Please design the edge of a warehouse robot's steel frame at its rear end. Positions are from the turning centre on the floor: x to the right, y to the rear.

The outer face follows an arc of radius 648 through 47 degrees each side, 8 mm straight, a 12 mm radius, an 8 degree slant, and a 250 mm radius into flanks at x ±495.5. It ends at y 100. A safety edge is glued on from 20 to 44 mm height and may be hit with 500 N; its lead leaves at (495.5, 230), 36 high, through a rubber bush for an 8 mm hole. The 5 mm base plate meets the inside from 25 to 30 mm height.

Covers are held by M5 screws at (±199, 617), 60 high, and at (484, 421), (495.5, 290) and (495.5, 130), 54 high. On the left a battery slides out 47 mm above the floor, between y 124 and 450. We need 500 a year.

The part is a long band with a few high points, so I cut it flat from 5 mm S355 by laser, then bend and roll it to the outline. At 500 a year that needs no special tool. The base plate backs it along its whole length against bumps, and 5 mm gives an M5 screw six threads.

The band runs from 20 to 44 mm height, just the safety edge's gluing face. Only at the cover screws does it rise, in five tabs 16 mm wide that end 8 mm above the hole. The left flank and corner have none: the battery passes there, 3 mm above the band. The cover screws on that side need another carrier.

The lead's 8 mm hole lies at mid-flank on the right. Tabs are tapped after rolling. The lower edges get a 0.5 mm chamfer, because hands reach under the frame there.

The part in build123d (millimetres):

```python
"""Rear rail, drawn half a turn round from the brief's axes: its middle, the nose, is at -y, and the robot's right flank at -x. Heights are from the floor."""

import math
from build123d import *

def sin(angle):
    return math.sin(math.radians(angle))


def cos(angle):
    return math.cos(math.radians(angle))


def tan(angle):
    return math.tan(math.radians(angle))


def polar(radius, angle, centre=(0, 0)):
    return centre[0] + radius * cos(angle), centre[1] + radius * sin(angle)


PANEL_R = 651
PANEL_WALL = 3
EDGE_BREAK = 0.5
PANEL_SCREW_X, PANEL_SCREW_Z, FLANK_SCREW_Z = 200, 60, 54
SKIRT_SCREWS_Y, CORNER_SCREW_Y = (-130, -290), -421
RAIL_R, RAIL_X, RAIL_T, RAIL_END = PANEL_R - PANEL_WALL, 495.5, 5, -100
RAIL_PLAN = [(RAIL_R, 47, 8), (12, 82, None), (250, 90, 0)]
RAIL_Z, RAIL_TOP, TAB_RISE, TAB_W = 20, 44, 8, 16
EDGE_LEAD, EDGE_LEAD_HOLE = (RAIL_X, -230, 36), 8                # the safety edge's lead, before it is mirrored to this rail's side below


def plan_runs(plan, half_width, end_y):
    """An outline's right half as (radius, start point, heading, heading reached, straight run); the open runs are worked out."""
    def walk(free):
        point, heading, runs = (0, -plan[0][0]), 0, []
        for radius, reached, straight in plan:
            straight = free if straight is None else straight
            runs.append([radius, point, heading, reached, straight])
            centre = polar(radius, heading + 90, point)
            point, heading = polar(straight, reached, polar(radius, reached - 90, centre)), reached
        return runs, point
    slant = next(reached for _, reached, straight in plan if straight is None)
    runs, end = walk((half_width - walk(0)[1][0]) / cos(slant))
    runs[-1][4] = end_y - end[1]
    return runs


def plan_edges(plan, half_width, end_y, inset=0):
    """That outline from the left flank round the nose to the right one, moved inward by inset."""
    edges = []
    for radius, point, heading, reached, straight in plan_runs(plan, half_width, end_y):
        centre = polar(radius, heading + 90, point)
        arc = [polar(radius - inset, a - 90, centre) for a in (heading, (heading + reached) / 2, reached)]
        edges += [*([Edge.make_three_point_arc(*arc)] if radius else []), Edge.make_line(arc[2], polar(straight, reached, arc[2]))]
    nose = edges[0] @ 1
    return [*(e.mirror(Plane.YZ) for e in edges[:0:-1]), Edge.make_three_point_arc((-nose.X, nose.Y), edges[0] @ 0, nose), *edges[1:]]


def plan_half(plan, half_width, end_y, inset=0):
    """The face inside that outline."""
    x = half_width - inset
    return Face(Wire([*plan_edges(plan, half_width, end_y, inset), Edge.make_line((x, end_y), (-x, end_y))]))


def radial(angle, radius, z):
    """The plane that looks outward at an angle to the right of the nose; its y is up."""
    return Plane((radius * sin(angle), -radius * cos(angle), z), x_dir=(cos(angle), sin(angle), 0), z_dir=(sin(angle), -cos(angle), 0))


def rail_tabs():
    """Planes on the rail's outer face where the covers are screwed on: two at the nose, two at the corners, four on the flanks."""
    _, point, heading, reached, _ = plan_runs(RAIL_PLAN, RAIL_X, RAIL_END)[2]
    corner_x = point[0] + (CORNER_SCREW_Y - point[1]) / tan(heading)
    nose = math.degrees(math.asin(PANEL_SCREW_X / PANEL_R))
    return ([radial(side * nose, RAIL_R, PANEL_SCREW_Z) for side in (-1, 1)]
            + [Plane((side * corner_x, CORNER_SCREW_Y, FLANK_SCREW_Z), x_dir=(cos(heading), side * sin(heading), 0), z_dir=(side * sin(heading), -cos(heading), 0)) for side in (-1, 1)]
            + [Plane((side * RAIL_X, y, FLANK_SCREW_Z), x_dir=(0, side, 0), z_dir=(side, 0, 0)) for side in (-1, 1) for y in SKIRT_SCREWS_Y])


RAIL_TABS = rail_tabs()


def above(z):
    return Solid.make_box(1600, 1800, 400, Plane((-800, -900, z)))


def band(plan, half_width, end_y, thickness):
    """The section of a strip that is rolled to an outline."""
    return plan_half(plan, half_width, end_y) - plan_half(plan, half_width, end_y, thickness)


REAR_RAIL_TABS = RAIL_TABS[:3] + RAIL_TABS[4:6]
EDGE_LEADS = {1: EDGE_LEAD, -1: (-EDGE_LEAD[0], *EDGE_LEAD[1:])}    # this rail takes -1: as drawn, the robot's right flank is at -x
tabs = REAR_RAIL_TABS
lead = EDGE_LEADS[-1]

with BuildPart() as strip:
    extrude(band(RAIL_PLAN, RAIL_X, RAIL_END, RAIL_T).moved(Pos(0, 0, RAIL_Z)), 60, dir=(0, 0, 1))
    chamfer([edge for edge in strip.faces().sort_by(Axis.Z)[0].edges() if (edge @ 0.5).Y < RAIL_END - 1], EDGE_BREAK)
    add(above(RAIL_TOP) - [tab * Pos(0, TAB_RISE) * Box(TAB_W, 50, 20, align=(Align.CENTER, Align.MAX, Align.CENTER), mode=Mode.PRIVATE) for tab in tabs], mode=Mode.SUBTRACT)
    with Locations(*tabs):
        Cylinder(5 / 2, 12, mode=Mode.SUBTRACT)
    with Locations(Plane(lead, z_dir=(1, 0, 0))):
        Cylinder(EDGE_LEAD_HOLE / 2, 12, mode=Mode.SUBTRACT)

result = strip.part
```
